Three tanks stand side by side over a wet bench's sump, on two rails. This is the front one, its middle 410 behind the cabinet's front. Heights are above the room's floor, widths from the cabinet's left face, in mm.

The tank floors' undersides are at 465. Their M6 screws reach 13.4 below that, at 110, 430, 550, 870, 975 and 1295. The tanks' middles are at 270, 710 and 1135.

The polypropylene sump floor lies 137 high under the rail and falls 1° to the rear, where its drains are. Exhaust air from the front deck must also pass to the rear below the tanks. A baffle 10 thick crosses at 492 to 502. It has to stay whole up to 240, but may be slotted above.

Each full tank puts up to 430 N on this rail, all the time. The bath reaches 60 °C, and acid can drip or leak. 12 a year.

The rail has to carry tanks along its top and yet be open below, because liquid and exhaust air both travel to the rear beneath it.

So it is a row of legs joined by a web: a polypropylene plate 20 thick and 1285 long, with an arch 300 wide under each tank. Polypropylene stands the acid and welds to the sump. A water jet cuts all arches in one pass; a laser would melt the edges of plastic this thick.

- **Web:** 45 deep above the arches. A tank's 430 N spread over 300 mm gives 430 x 300 / 8 / 6750 mm³ = 2.4 N/mm², low enough for a constant load on warm plastic.
- **Arch corners:** rounded to 20, where web meets leg.
- **Screws:** six M6 threads, 20 deep, in the top edge. Each stands over a leg, 10 from the arch, so none weakens the web.
- **Baffle slot:** 10.4 wide, from the foot up to 240. The rail drops over the baffle, which stays whole below that height.

CAD program (FreeCAD, mm):

```python
"""Front tank rail, laid flat: X is the width from the cabinet's left face, Y the height above the room's floor, Z the thickness from the rail's rear face."""

import math
import FreeCAD as App
import Part
from FreeCAD import Vector

WALL = 10
FRAME_Z = 110
PARTITION_X = -1100
SUMP_FALL, SUMP_Z = 1, FRAME_Z + 5  # degrees; underside of the sump floor at its rear end
BAFFLE_Y = 492
LAP_Z = 240
LINE_X = -600
BATH_Y = 270
RINSER_Y = (710, 1135)
TANK_Z = 480
TANK_FLOOR = 15
TANK_RAIL_X, TANK_RAIL_T, TANK_RAIL_Y, LAP_PLAY = 190, 20, (60, 1345), 0.2
ARCH_W, ARCH_R, ARCH_WEB = 300, 20, 45
FRONT_RAIL_X = LINE_X + TANK_RAIL_X
TANK_HOLES = [(x, y) for x in (-TANK_RAIL_X, TANK_RAIL_X) for y in (-160, 160)]


def rect(u0, u1, v0, v1, r=0):
    """A rectangle between limits, as thick as the rail."""
    box = Part.makeBox(u1 - u0, v1 - v0, TANK_RAIL_T, Vector(u0, v0, 0))
    if r:
        corners = [e for e in box.Edges if e.BoundBox.ZLength > TANK_RAIL_T / 2]
        box = box.makeFillet(r, corners)
    return box


def drill(d, depth, way, points):
    """Holes from the points along any direction."""
    return [Part.makeCylinder(d / 2, depth, p, way) for p in points]


def sump_top(x):
    """Height of the sump floor's upper face."""
    return SUMP_Z + WALL / math.cos(math.radians(SUMP_FALL)) + (x - PARTITION_X) * math.tan(math.radians(SUMP_FALL))


x = FRONT_RAIL_X

foot, top = sump_top(x + TANK_RAIL_T / 2), TANK_Z - TANK_FLOOR
rail = rect(*TANK_RAIL_Y, foot, top)
cuts = [rect(BAFFLE_Y - LAP_PLAY, BAFFLE_Y + WALL + LAP_PLAY, foot, LAP_Z)]
for y in (BATH_Y, *RINSER_Y):
    cuts.append(rect(y - ARCH_W / 2, y + ARCH_W / 2, foot - 2 * ARCH_R, top - ARCH_WEB, ARCH_R))  # arches let liquid and exhaust air pass to the rear
cuts += drill(6, 20, Vector(0, -1, 0), [Vector(y + v, top, TANK_RAIL_T / 2) for y in (BATH_Y, *RINSER_Y) for _, v in TANK_HOLES[:2]])

result = rail.cut(cuts).removeSplitter()
Part.show(result)
```
